Needed: the part that joins a bought pneumatic wheel to a robot's driven axle, 100 a year.

Measure along the axle from the outer face of the outboard bearing's inner ring.
- Axle: 12 mm, with a 4 × 4 × 12 key standing 1.5 mm proud, centred at 9.5. It ends at 19.5, with an M4 thread in its end.
- The inner ring is 17.1 across, and this part must press on it alone. The bearing housing reaches to 2 mm, with a 22 mm opening and 34 mm outside.
- Wheel: two steel webs, together 3 mm thick, starting at 18.5. Centre hole 35, four M8 bolts on a 70 circle, nuts 13 across flats on the inboard side.
- An end screw with a 20 mm washer clamps the stack.
- Torque 6.7 N m at most, wheel load 70 N.
- Rain and road dirt. The wheel must run true and come off with hand tools.

The wheel has to run true to the axle, so bore, wheel face and centring pilot are turned in one chucking from 6061-T6 bar. The keyway is then broached, the bolt holes are drilled and the part is anodised against road dirt.

A nose 17 mm across and 3 mm long reaches through the housing's opening and presses only on the inner ring. The body behind it passes the housing with 1 mm to spare. The 88 × 5 mm flange backs the M8 nuts fully: their corners reach 42.5 mm from the axis, inside its 44. The 34.8 mm pilot goes through both webs and centres them.

The clamping floor, in a recess 26 across and 4 deep, lies at 20 mm. That is 0.5 mm beyond the axle's end, so the screw clamps the hub and not the axle. On the key, 6.7 N m / 6 mm = 1,120 N over about 12 mm² gives 93 MPa, well under the alloy's yield of about 240.

The part in CadQuery (millimetres):

```python
"""Hub."""

import cadquery as cq

CLEAR = {3: 3.4, 4: 4.5, 5: 5.5, 8: 9}  # clearance holes, ISO 273 medium
LEAD_IN = 0.5
RIM_T = 1.5
RIM_BORE = 35
WHEEL_PCD, WHEEL_BOLT = 70, 8
TRACK = 464
HULL_W = 348
DRIVE_PLATE_T = 2
AXLE_BEARING = (12, 28, 8, 17.1)  # 6001: bore, outside, width, over the inner ring
HOUSING_L = 38
HOUSING_LIP = 2
AXLE_D = AXLE_BEARING[0]
AXLE_COLLAR = 16
KEY_W = 4
KEY_TOP = 7.8
WHEEL_AT = (TRACK - HULL_W) / 2
HUB_AT = DRIVE_PLATE_T + HOUSING_L - HOUSING_LIP
HUB_D, HUB_FLANGE, HUB_NOSE, HUB_PILOT, HUB_RECESS = 28, (88, 5), 3, 2.5, (26, 4)
HUB_L = WHEEL_AT + RIM_T + HUB_PILOT - HUB_AT


def turned(points):
    """Revolves a profile of (radius, z) about z."""
    return cq.Workplane("XZ").polyline(points).close().revolve(360, (0, 0), (0, 1))


c, r, pilot, (flange, thick), (recess, deep) = LEAD_IN, AXLE_D / 2, RIM_BORE / 2 - 0.1, HUB_FLANGE, HUB_RECESS
face = WHEEL_AT - RIM_T - HUB_AT

hub = turned([
    (r + c, 0), (AXLE_COLLAR / 2 + c, 0), (AXLE_COLLAR / 2 + c, HUB_NOSE), (HUB_D / 2, HUB_NOSE),
    (HUB_D / 2, face - thick), (flange / 2, face - thick), (flange / 2, face), (pilot, face),
    (pilot, HUB_L - c), (pilot - c, HUB_L), (recess / 2, HUB_L), (recess / 2, HUB_L - deep),
    (r, HUB_L - deep), (r, c),
])
hub = hub.cut(cq.Workplane("XY").box(KEY_TOP, KEY_W, HUB_L, centered=(False, True, False)))
hub = hub.cut(
    cq.Workplane("XY", origin=(0, 0, face))
    .polarArray(WHEEL_PCD / 2, 45, 360, 4)
    .circle(CLEAR[WHEEL_BOLT] / 2)
    .extrude(-thick)
)

result = hub
```
